A lithium pouch cell powers a pupils' car and needs a protective case; this is its lower half. Datum: the middle of its underside, y to the car's rear, in mm.

- Cell: 40 × 51.5 × 10, on 0.5 tape. It may swell by 1. Its connections are at the rear end.
- Two 1.4 leads leave at x 15, to the rear; a tug must not reach the cell.
- A flat lid closes the top and may open only with a tool.
- The underside sticks to a 30 × 44 hook-and-loop pad.
- Teachers peel the case off by hand, with up to 20 N upward, and draw it out rearward. It passes between pillars 57 apart, under solder tails 21 above the datum. The board above ends at y 29, and fingers reach in behind it.
- The case must not feed a flame.
- Quantity: 10,000 a year.

Flame is the first concern, so the tray is moulded in flame-retardant ABS with 1.5 mm walls. Inside it leaves 0.5 mm beside the cell, 2 mm behind its connections and 1 mm above it for swelling, which makes the tray 13 mm high.

For peeling, a handle 20 mm wide and 2 mm thick stands out 14.5 mm at the rim, so 14 mm of it lies behind the board above. At 20 N its root sees 20 × 12.8/(20 × 2²/6) = 19 MPa before its two ribs help. A bead underneath stops the fingertip from slipping.

The lid is held by two tapping screws in bosses on the end walls, with 1.8 mm pilots, so the cell's room stays free. A notch in the rear wall is 1.3 mm deep for the 1.4 mm leads; the lid pinches them there by only 0.1 mm, no more than leads and mouldings vary, and 15 mm to the side of its screw, so the pinch alone would let a tug reach the cell. A tab therefore stands out under the leads, just outside the notch and level with its floor, 6 mm wide, 7 mm long and 2 mm thick, waisted by 1 mm on each side for a 2.5 mm cable tie that binds both leads to it. The tie's head goes on the side away from the handle. A tug can draw the tie back until its middle is 4 mm from the wall; 20 N upward there puts 20 × 4/(6 × 2²/6) = 20 MPa on the tab's root, about what the handle's root sees. The wall over the tab stands upright, without the slope of the rest. All of it opens along one direction, so the mould needs no side cores.

CAD program (CadQuery, mm):

```python
"""Cell tray."""

import math
import cadquery as cq

DRAFT, BORE_DRAFT = 1, 0.6  # degrees, on the mouldings' walls and on their core pins
TAPPING_PILOT = 1.8
LEAD = 1.4
CELL_W = 40
CELL_L = 51.5
CELL_T = 10
CELL_SIDE, CELL_REAR, CELL_SWELL = 0.5, 2, 1  # room beside the cell, behind its protection board, and above it
TAPE_T = 0.5
PACK_WALL = 1.5
PACK_R = 2.5
PACK_W, PACK_L = CELL_W + 2 * (CELL_SIDE + PACK_WALL), CELL_L + CELL_SIDE + CELL_REAR + 2 * PACK_WALL  # at its floor
PACK_RIM = PACK_WALL + TAPE_T + CELL_T + CELL_SWELL
PACK_FLARE = PACK_RIM * math.tan(math.radians(DRAFT))
PACK_BOSS_D, PACK_BOSS_H = 4.8, 8.5
PACK_SCREWS = [(0, side * (PACK_L / 2 + 1.5)) for side in (-1, 1)]
HANDLE_W, HANDLE_L, HANDLE_T = 20, 14.5, 2  # the tab by which it is peeled off its pad
PACK_LEAD_X, PACK_LEAD_GAP = 15, 1.3  # tray and lid pinch the leads here
TIE_TAB_W, TIE_TAB_L, TIE_TAB_T = 6, 7, 2  # the tab to which a cable tie binds the leads
TIE_ROOM, TIE_WAIST = 3.5, 1  # length and depth of its waist, for a tie 2.5 wide


def pack_plan(inset):
    """The case's outline at its rim, drawn in by inset."""
    return (
        cq.Sketch()
        .rect(PACK_W + 2 * (PACK_FLARE - inset), PACK_L + 2 * (PACK_FLARE - inset))
        .vertices()
        .fillet(max(PACK_R - inset, 0.5))
    )


def pack_ears():
    """Round the two screws, joined to the end walls."""
    return rim.slot2D(2 * PACK_SCREWS[1][1] + PACK_BOSS_D, PACK_BOSS_D, 90).extrude(-PACK_BOSS_H, taper=DRAFT)


def pack_room():
    return (
        rim.placeSketch(pack_plan(PACK_WALL))
        .extrude(PACK_WALL - PACK_RIM, taper=DRAFT)
        .faces("<Z").edges().fillet(0.6)
    )


rim = cq.Workplane("XY", origin=(0, 0, PACK_RIM))
rear, under = PACK_L / 2, PACK_RIM - HANDLE_T

tray = (
    rim.placeSketch(pack_plan(0))
    .extrude(-PACK_RIM, taper=DRAFT)
    .faces("<Z").edges().fillet(1.5)
    .union(pack_ears())
)

# the handle, with a rib under each edge and a bead for the fingertip
handle = (
    cq.Workplane("XY")
    .box(HANDLE_W, HANDLE_L + 1, HANDLE_T, centered=(True, False, False))
    .edges("|Z and >Y").fillet(3)
    .translate((0, rear - 1, under))
)
tray = tray.union(handle)
for side in (-1, 1):
    rib = (
        cq.Workplane("YZ", origin=(side * (HANDLE_W / 2 - 1.5), 0, 0))
        .polyline([(rear - 1, under), (rear + HANDLE_L - 5, under), (rear - 1, under - 2.8)])
        .close()
        .extrude(0.6, both=True)
    )
    tray = tray.union(rib)
bead = (
    cq.Workplane("XY", origin=(0, rear + HANDLE_L - 1.5, under))
    .slot2D(HANDLE_W - 6, 1.6)
    .extrude(-1, taper=10)
)
tray = tray.union(bead).cut(pack_room())

pilots = rim.pushPoints(PACK_SCREWS).circle(TAPPING_PILOT / 2).extrude(1.2 - PACK_BOSS_H, taper=BORE_DRAFT)
tray = (
    tray.cut(pilots)
    .faces(">Z").edges("%CIRCLE")
    .filter(lambda e: e.IsClosed())
    .chamfer(0.3)
)

notch = cq.Workplane("XY", origin=(PACK_LEAD_X, rear, PACK_RIM - PACK_LEAD_GAP))
tray = tray.cut(notch.box(2 * LEAD + 0.2, 3 * PACK_WALL, PACK_LEAD_GAP, centered=(True, True, False)))
tray = tray.cut(
    notch.center(0, 0.1).box(TIE_TAB_W, PACK_WALL - 0.1, PACK_LEAD_GAP, centered=(True, False, False))
)  # upright over the tab, so that the mould opens

# the tab under the leads, level with the notch's floor
near, far, waist = (TIE_TAB_L - TIE_ROOM) / 2, (TIE_TAB_L + TIE_ROOM) / 2, TIE_TAB_W / 2 - TIE_WAIST
half = [
    (TIE_TAB_W / 2, -1),
    (TIE_TAB_W / 2, near),
    (waist, near),
    (waist, far),
    (TIE_TAB_W / 2, far),
    (TIE_TAB_W / 2, TIE_TAB_L),
]
tab = (
    cq.Workplane("XY")
    .polyline(half + [(-x, y) for x, y in reversed(half)])
    .close()
    .extrude(-TIE_TAB_T)
    .edges("|Z").filter(lambda e: abs(e.Center().x) < waist + 0.1).fillet(0.4)
    .edges("|Z and >Y").fillet(1)
    .translate((PACK_LEAD_X, rear + PACK_FLARE, PACK_RIM - PACK_LEAD_GAP))
)
tray = tray.union(tab)

result = tray
```
